This is the control end's cover on a pallet shuttle, which gets bumped and dusty; 200 are needed a year. Seen from outside, from its middle and up from the rail, it carries controls 82 mm up: a 16 mm stop button at 183 mm to the right, a 16 mm switch at 13, two 22 mm push buttons at 67 and 121, and a 22 mm charging socket at 38 to the left; behind it, a distance sensor's 20 mm lens, tilted up 8°, sits 3 mm back at 102 left, 84 up, and a rail sensor with an 18 mm wide, 8 mm high pair of lenses looks out at 25° sideways through a point at 7 right, 43 up. The side covers' edges are 728.5 mm apart, the roof is at 125 mm, chassis plate ends offer 10 mm of backing behind each side edge, and a 10 mm square bar behind, 56 to 66 mm up, takes the push and pull on the controls.

Since a bar behind takes the push and pull, the panel itself can be flat 3 mm DC01 steel, laser-cut with every opening in one pass. It is 727.5 x 120 mm, which leaves 0.5 mm at each side cover and brings its top to the roof.

The control holes are 16.3 and 22.3 mm, 0.3 mm over the barrels. The tilted lens gets a window of 30 x 26 mm: its view climbs 6 x tan 8° = 0.8 mm by the outer face, so 10.8 of the 13 mm above its middle is used. The rail sensor looks out askew, so its slot is 31 mm wide but only 11 mm high. All openings stay clear of the bar.

Four countersunk M3 screws, 358.5 mm either side of the middle, reach the plate ends and leave nothing to catch. The edges are broken, and the panel is powder coated with its bar welded on.

CAD program (CadQuery, mm):

```python
"""Front panel, drawn flat: x runs to the right as seen from outside, y up from the rail, and the outer face is at z = 3."""

import cadquery as cq

HEIGHT = 128
SKIN, SKIRT_LOW, SEAM = 3, 5, 0.5
TOP = HEIGHT - SKIN
END_SEAM_Y, END_SCREW_OFF, END_SCREW_Z = 364, 5.5, (15, 118)
EYE_Z, EYE_WINDOW = 43, (34, 12)  # the rail sensors' slots in the side covers; this panel's is 3 narrower and 1 lower
CONTROL_Z, STOP_U, BUTTON_U, SWITCH_U, SOCKET_U, EYE_U = 82, 183, (67, 121), 13, -38, 7
LASER_U, LASER_Z, LASER_WINDOW = -102, 84, (30, 26)
SCREW, CLEARANCE = 3, 3.4

SMALL_BARREL, LARGE_BARREL = 16, 22  # panel holes to IEC 60947-5-1, 0.3 larger


def window(u, z, width, height):
    return cq.Workplane("XY").center(u, z).rect(width, height).extrude(SKIN).edges("|Z").fillet(1)


panel = (
    cq.Workplane("XY")
    .center(0, (SKIRT_LOW + TOP) / 2)
    .rect(2 * END_SEAM_Y - SEAM, TOP - SKIRT_LOW)
    .extrude(SKIN)
    .cut(window(LASER_U, LASER_Z, *LASER_WINDOW))
    .cut(window(EYE_U, EYE_Z, EYE_WINDOW[0] - 3, EYE_WINDOW[1] - 1))
)

result = (
    panel.faces(">Z")
    .workplane(origin=(0, 0, SKIN))
    .pushPoints([(u, CONTROL_Z) for u in (STOP_U, SWITCH_U)])
    .hole(SMALL_BARREL + 0.3)
    .faces(">Z")
    .workplane(origin=(0, 0, SKIN))
    .pushPoints([(u, CONTROL_Z) for u in (*BUTTON_U, SOCKET_U)])
    .hole(LARGE_BARREL + 0.3)
    .faces(">Z")
    .workplane(origin=(0, 0, SKIN))
    .pushPoints([(side * (END_SEAM_Y - END_SCREW_OFF), y) for side in (-1, 1) for y in END_SCREW_Z])
    .cskHole(CLEARANCE, 2.24 * SCREW, 90)  # ISO 10642
)
```
